At the bottom of a 35 mm hydraulic rod an M20 stud, 60 mm long and threaded over its last 26 mm, screws into a foot block that offers 26.5 mm of thread above a cross bore with a pin in it. The rod's shoulder is 33 mm across with two flats at 30 mm. Design the piece that fills the space between shoulder and block, so that the stud can be tightened hard and stays tight beside a 60 Hz vibrator while drag bends the joint with up to 365 Nm at the shoulder; it is splashed with concrete, and 80 are needed a year.

The stud's plain part is 34 mm long, so a shorter spacer would jam the end of the thread in the block. At 40 mm the stud enters the block by 20 mm, one diameter of thread, and stops 6.5 mm short of the cross bore. The 40 mm also gives the stud a long stretch, which helps it keep its tension under vibration.

To stay closed at the shoulder under 365 Nm, the joint needs about 62 kN of preload. The collar is 36 mm outside and 20.5 mm inside, with a shallow groove, 34 mm in diameter, at mid-length. At that groove 62 kN gives 107 MPa. The shoulder, less its flats, bears on only 464 mm², so there it gives 134 MPa, and the full bending doubles that at the pressed edge to about 270 MPa. S355 of this thickness yields at 345 MPa, so it holds.

It is drilled, grooved and faced to length from bright bar on the lathe. Both ends are chamfered, so no burr holds the faces apart.

CAD program (build123d, mm):

```python
"""Rod collar."""

import functools
from build123d import *

piece = functools.cache
EDGE = 0.5
ROD_D = 35
STUD_D = 20
ROD_COLLAR_L = 40
COLLAR_GROOVE = (34, 18.5, 21.5)


def half_section(*points):
    """The half section of a turned piece, from (diameter, z) points."""
    with BuildSketch(Plane.XZ) as section:
        Polygon(*[(d / 2, z) for d, z in points], align=None)
    return section.sketch


def ring(outside, inside, length, edge=EDGE):
    """The half section of a plain ring with broken edges."""
    a, b, e = outside, inside, edge
    return half_section((b + 2 * e, 0), (a - 2 * e, 0), (a, e), (a, length - e), (a - 2 * e, length), (b + 2 * e, length), (b, length - e), (b, e))


@piece
def make_rod_collar():
    with BuildPart() as collar:
        revolve(ring(ROD_D + 1, STUD_D + 0.5, ROD_COLLAR_L), axis=Axis.Z)
        d, z0, z1 = COLLAR_GROOVE
        revolve(half_section((d, z0), (ROD_D + 2, z0), (ROD_D + 2, z1), (d, z1)), axis=Axis.Z, mode=Mode.SUBTRACT)
    return collar.part


result = make_rod_collar()
```
